The lid of a portable record player turns on a continuous hinge, with a short visible strap hinge near each end of it. This part is the strap's lid half.

Measured from the hinge axis:
- The lid's outer face, cloth on 9 mm plywood, is 2.3 mm away, and its lower edge is level with the axis.
- The pin is 2.5 mm thick.
- The lower half has two knuckles, with a 6 mm gap between them for this part.
- The continuous hinge ends 10 mm to one side of the gap's middle.
- A corner fitting begins 34 mm above the axis.

The lid opens to 105 degrees. If it is pushed back until the case tips, allow 50 N on this part. It is handled daily and seen from outside. 6,000 a year.

The pin's place fixes the curl: 1 mm sheet rolled round a 2.6 mm bore puts the axis 2.3 mm from the lid's face. The single knuckle is 5.6 mm wide and has 0.2 mm on each side in its gap.

At 50 N the curl's root bends with 50 x 1.8 / (5.6 x 1² / 6) = 96 MPa, which soft DC01 steel stands. Soft steel also takes the tight curl.

The leaf is 18 mm wide and ends 30 mm above the axis, clear of the corner fitting. Its sides are scalloped to a 14.8 mm waist between the two screw holes, so both holes keep nearly the full width. The holes are countersunk for 2.5 mm screws, whose heads lie flush.

At 6,000 a year, and with a matching lower leaf, a stamping die is justified. The leaf is stamped, curled, countersunk, tumbled and plated in a bronzed brass colour.

The model, in CadQuery:

```python
"""Upper strap. The lid's face is z = 0 and y points up the lid; the hinge axis runs along x at y = 0, z = 2.3."""

import math

import cadquery as cq

STRAP_W, STRAP_L, STRAP_T, STRAP_HOLES, STRAP_HOLE = 18, 30, 1, (11.5, 24), 3.6
STRAP_EYE = 1.3
STRAP_CURL = 295
STRAP_SCREWS = 2.5, 10

knuckles = [(0, STRAP_W / 3 - 0.4)]

waist, scallop, back, axis = 7.4, 12, 2.6, STRAP_T + STRAP_EYE


def on_curl(radius, turn):
    angle = math.radians(-90 - turn)
    return radius * math.cos(angle), axis + radius * math.sin(angle)


scallops = (
    cq.Workplane("XY")
    .pushPoints([(side * (waist + scallop), sum(STRAP_HOLES) / 2) for side in (-1, 1)])
    .circle(scallop)
    .extrude(STRAP_T)
)
leaf = (
    cq.Workplane("XY")
    .center(0, (STRAP_L + back) / 2)
    .rect(STRAP_W, STRAP_L - back)
    .extrude(STRAP_T)
    .cut(scallops)
    .edges("|Z")
    .filter(lambda e: back + 1 < e.Center().y < STRAP_L - 1)
    .fillet(6)
    .edges("|Z and >Y")
    .fillet(4)
)

for middle, width in knuckles:
    knuckle = (
        cq.Workplane("YZ", origin=(middle, 0, 0))
        .moveTo(back, 0)
        .lineTo(0, 0)
        .threePointArc(on_curl(axis, STRAP_CURL / 2), on_curl(axis, STRAP_CURL))
        .lineTo(*on_curl(STRAP_EYE, STRAP_CURL))
        .threePointArc(on_curl(STRAP_EYE, STRAP_CURL / 2), (0, STRAP_T))
        .lineTo(back, STRAP_T)
        .close()
        .extrude(width / 2, both=True)
    )
    leaf = leaf.union(knuckle)

# Countersinks of 90 degrees.
result = (
    leaf.copyWorkplane(cq.Workplane("XY", origin=(0, 0, STRAP_T)))
    .pushPoints([(0, y) for y in STRAP_HOLES])
    .cskHole(STRAP_HOLE, 2 * STRAP_SCREWS[0], 90)
)
```
